- Shaft and driving gear of a servo's second compound gear. It must stay upright under load.
- Datum: top of the plastic tower that holds its lower end, z up.
- Tower: bore 2.22 mm, 2.35 mm deep, its mouth chamfered 0.2 mm.
- Brass bush above: bore 2.2 mm, from z = 4.6 to 6.5, chamfered 0.2 mm at both ends.
- Wheel to be fixed to it: steel at 30 HRC, bore 4.8 mm, from z = 0.05 to 2.05.
- Driven wheel: 34 teeth, module 0.4, 20°, profile shift -0.45, axis 9 mm away, from z = 2.45 to 4.45.
- At stall it passes 0.2 N m, and the upper bush takes about 74 N.
- Up to 1,100 rpm in grease; 5,000 a year.

A loose gear on a pin would tilt by its play, so teeth and shaft are one piece with a bearing at each end.

The 9 mm centre distance leaves 11 teeth at module 0.4. A shift of 0.45 keeps their roots strong and brings the outside to 5.44 mm. The lower 2 mm is cut down to 4.835 mm over the tooth lands, which press into the wheel's 4.8 mm bore.

Both journals are 2.19 mm across, 2.2 mm long below and 1.85 mm above, so neither bottoms. A 0.25 mm radius at each root avoids a sharp step. On about 1.3 mm of useful bush length, 74 N makes 26 MPa.

The body is 4.4 mm long in a 4.6 mm gap, so it floats by about 0.2 mm. 16MnCr5 is turned, hobbed, case hardened and ground on the journals and the press-fit lands.

CAD program (CadQuery, mm):

```python
"""Second pinion. Its origin is the middle of the toothed body's lower end, 0.05 mm above the top of the tower."""

import math
import cadquery as cq

bottom_h = 3
case_h = 18.7
case_z = bottom_h
deck_z = case_z + case_h
stage_3 = (0.4, 11, 34, 0.45, 0.04)
pressure_angle, tip_relief, root_fillet = 20, 0.15, 0.32


def pinion_of(stage):
    """Module, teeth, shift, outside diameter and the gear's half of the backlash; the tips are shortened to keep their land."""
    module, teeth, _, shift, backlash = stage
    return module, teeth, shift, round(module * (teeth + 2 + 2 * shift - 2 * tip_relief), 2), backlash / 2


pin_bush = (2.2, 4)
bush_l = 1.9
ledge_h = 0.5
journal_play, journal_chamfer, journal_root_r, journal_end_gap = 0.01, 0.2, 0.25, 0.2
journal_d = pin_bush[0] - journal_play
first_face = 1.1
first_l = 3.15
second_h = 5.9
second_l = 4.4
second_bore = 4.8
third_l = 6.5
stub_press, stub_chamfer = 0.035, 0.2
thrust_gap, gear_float = 0.05, 0.15
deck_bush_z = deck_z + ledge_h
first_z = deck_bush_z + bush_l + thrust_gap
third_z = first_z + first_l + thrust_gap
second_z = first_z + first_face + 0.3
second_pinion_z = third_z + third_l - second_l
second_stub_l = second_z + second_h - second_pinion_z
top_journal_l = gear_float + bush_l - journal_end_gap
second_journal_l = 2.2


def polar(r, angle):
    return r * math.cos(angle), r * math.sin(angle)


def turned(*profile):
    """A solid of revolution about Z from the (radius, z) corners of its section."""
    return cq.Workplane("XZ").polyline(profile).close().revolve(360, (0, 0), (0, 1))


def half_tooth(gear, r):
    """Half the angle that an involute tooth takes up at radius r."""
    module, teeth, shift, _, thinning = gear
    alpha = math.radians(pressure_angle)
    beta = math.acos(min(1, module * teeth / 2 * math.cos(alpha) / r))
    thickness = module * (math.pi / 2 + 2 * shift * math.tan(alpha)) - thinning
    return thickness / (module * teeth) + math.tan(alpha) - alpha - math.tan(beta) + beta


def toothed(gear):
    """The outline of a spur gear, with a tooth on +X."""
    module, teeth, shift, outside, _ = gear
    root, tip = module * (teeth / 2 + shift - 1.25), outside / 2
    round_off = root_fillet * module
    start = root + round_off
    flank = [(r, half_tooth(gear, r)) for r in (start + (tip - start) * t for t in (0, 0.15, 0.4, 0.7, 1))]
    waist, land = flank[0][1], flank[-1][1]
    foot = waist + round_off / root
    bend_r, bend = root + 0.32 * round_off, waist + 0.32 * round_off / root
    pitch = 2 * math.pi / teeth

    outline = cq.Workplane("XY").moveTo(*polar(root, -foot))
    for i in range(teeth):
        a = i * pitch
        outline = (
            outline
            .threePointArc(polar(bend_r, a - bend), polar(start, a - waist))
            .spline([polar(r, a - half) for r, half in flank[1:]], includeCurrent=True)
            .threePointArc(polar(tip, a), polar(tip, a + land))
            .spline([polar(r, a + half) for r, half in flank[-2::-1]], includeCurrent=True)
            .threePointArc(polar(bend_r, a + bend), polar(root, a + foot))
            .threePointArc(polar(root, a + pitch / 2), polar(root, a + pitch - foot))
        )
    return outline.close()


def pinion(stage, long, wheel_bore, stub_l):
    """A pinion's teeth. At one end they are ground down, and their lands are a press fit in the wheel's bore."""
    r, tip = (wheel_bore + stub_press) / 2, pinion_of(stage)[3]
    stub = [(r - stub_chamfer, 0), (tip, 0), (tip, stub_l), (r, stub_l), (r, stub_chamfer)]
    return toothed(pinion_of(stage)).extrude(long).cut(turned(*stub))


def journal(d, long):
    """A ground journal that rises from a pinion's end, with a radius at its root and a lead-in at its tip."""
    r = d / 2
    mid = journal_root_r * (1 - math.sqrt(0.5))
    return (
        cq.Workplane("XZ")
        .lineTo(r + journal_root_r, 0)
        .threePointArc((r + mid, mid), (r, journal_root_r))
        .lineTo(r, long - journal_chamfer)
        .lineTo(r - journal_chamfer, long)
        .lineTo(0, long)
        .close()
        .revolve(360, (0, 0), (0, 1))
    )


result = (
    pinion(stage_3, second_l, second_bore, second_stub_l)
    .union(journal(journal_d, second_journal_l).rotate((0, 0, 0), (1, 0, 0), 180))
    .union(journal(journal_d, top_journal_l).translate((0, 0, second_l)))
)
```
